- Stops a toy launcher's cocked spring from turning its gear backward.
- Datum: the gear's axis. Ratchet drum: radius 10.1 mm, notches 1 mm deep with one steep side, in a band 5.6 mm wide.
- Pivot stub: 2.3 to 2.4 mm across, 11.7 mm ahead of the axis and 12.2 mm below it. Shoulders leave 3.85 mm along it, within the band.
- The nose must meet the drum at its front, 15 degrees below the axis. There the drum rises in normal running, and pushes down when it reverses.
- Spring: 3 mm outside, 2.5 mm inside, upright, 6 mm ahead of the pivot. It pushes up with 0.7 N at 4.2 mm above the pivot.
- Cocked spring: 95 N mm on the gear. Four turns a second.
- Greased; some damp.
- 60,000 a year.

Reversal puts 95 / 9.6 = 10 N on the nose. The nose stands almost straight above the pivot, 9.8 mm away, so the arm is mostly pressed along its length. The push passes about 4 mm to the drum's side of the pivot and so turns the nose further into the notch. The spring only has to start the engagement.

Acetal suits a part that clicks several times at every turn: it is slippery, springy and does not mind damp. The pawl is 3.6 mm thick, which fills the space on the stub with 0.25 mm to spare. On the stub the 10 N makes little more than 1 MPa. The hub is 5.2 mm across with a 2.6 mm hole, free enough to fall in by itself.

A short arm reaches forward over the spring. A tapered peg under it, 2.2 mm at its root, holds the spring while the case is being closed. The shape is flat and parts through the peg, so a two-plate mould makes it.

The model, in CadQuery:

```python
"""Pawl. Keeps the main spring from running the train backward. Its own spring sits on the peg under its arm.

The gear's axis runs along y through x = 20, z = 138.5; ahead is -x and up is +z."""

import math
import cadquery as cq


def polar(radius, angle, about=(0, 0)):
    return (about[0] + radius * math.cos(math.radians(angle)), about[1] + radius * math.sin(math.radians(angle)))


def slope(angle):
    return math.tan(math.radians(angle))


FINE = 0.6
RUN = 0.2
SECTOR = (1.0, 18, 0)
BORE_Z = 153.5
RACK_DROP = 6
SECTOR_AT = (20, BORE_Z - RACK_DROP - SECTOR[0] * SECTOR[1] / 2)
PAWL_AT = (8.3, 126.3)
PAWL_Y = (5.3, 8.9)
PAWL_ANGLE = 195
PAWL_STUB = 2.4
PAWL_SPRING_X = 2.3
PAWL_SPRING_Z = (125.5, 130.5)
PAWL_PEG = (2.2, 3.5)

DRUM_R = SECTOR[0] * (SECTOR[1] / 2 + 1) + 0.1

(x, z), nose, seat, middle = PAWL_AT, polar(DRUM_R + 0.05, PAWL_ANGLE, SECTOR_AT), PAWL_SPRING_Z[1], sum(PAWL_Y) / 2
half = middle - PAWL_Y[0]
arm = [nose, (x + 0.4, z + 6.9, 1), (x + 2, z + 1), (x - 2.3, z), (x - 2.3, seat, 0.5), (PAWL_SPRING_X - 2.6, seat), (PAWL_SPRING_X - 2.6, seat + 1.7), (x - 2, seat + 1.7, 1),
       (x - 0.8, z + 9)]

# straight lines and corner radii
outline = cq.Sketch().polygon([p[:2] for p in arm + arm[:1]])
for corner in arm:
    if len(corner) > 2:
        outline = outline.vertices(cq.selectors.NearestToPointSelector((corner[0], corner[1], 0))).fillet(corner[2]).reset()

# the arm and its round boss narrow from the middle toward both faces
boss = cq.Workplane("XZ", origin=(x, middle, z)).circle(5.2 / 2 + half * slope(FINE)).extrude(half, taper=FINE)
pawl = (
    cq.Workplane("XZ", origin=(0, middle, 0))
    .placeSketch(outline)
    .extrude(half, taper=FINE)
    .union(boss)
    .mirror("XZ", (0, middle, 0), union=True)
)

# the spring's peg, wider toward the arm
peg_r, peg_length = (PAWL_PEG[0] - 0.4) / 2, PAWL_PEG[1] + 0.5
peg = cq.Solid.makeCone(
    peg_r, peg_r + peg_length * slope(3), peg_length, cq.Vector(PAWL_SPRING_X, middle, seat - PAWL_PEG[1]), cq.Vector(0, 0, 1)
)
pawl = pawl.union(cq.Workplane(obj=peg))

bore = cq.Workplane("XZ", origin=(x, 0, z)).circle((PAWL_STUB + RUN) / 2).extrude(-12)
result = pawl.cut(bore)
```
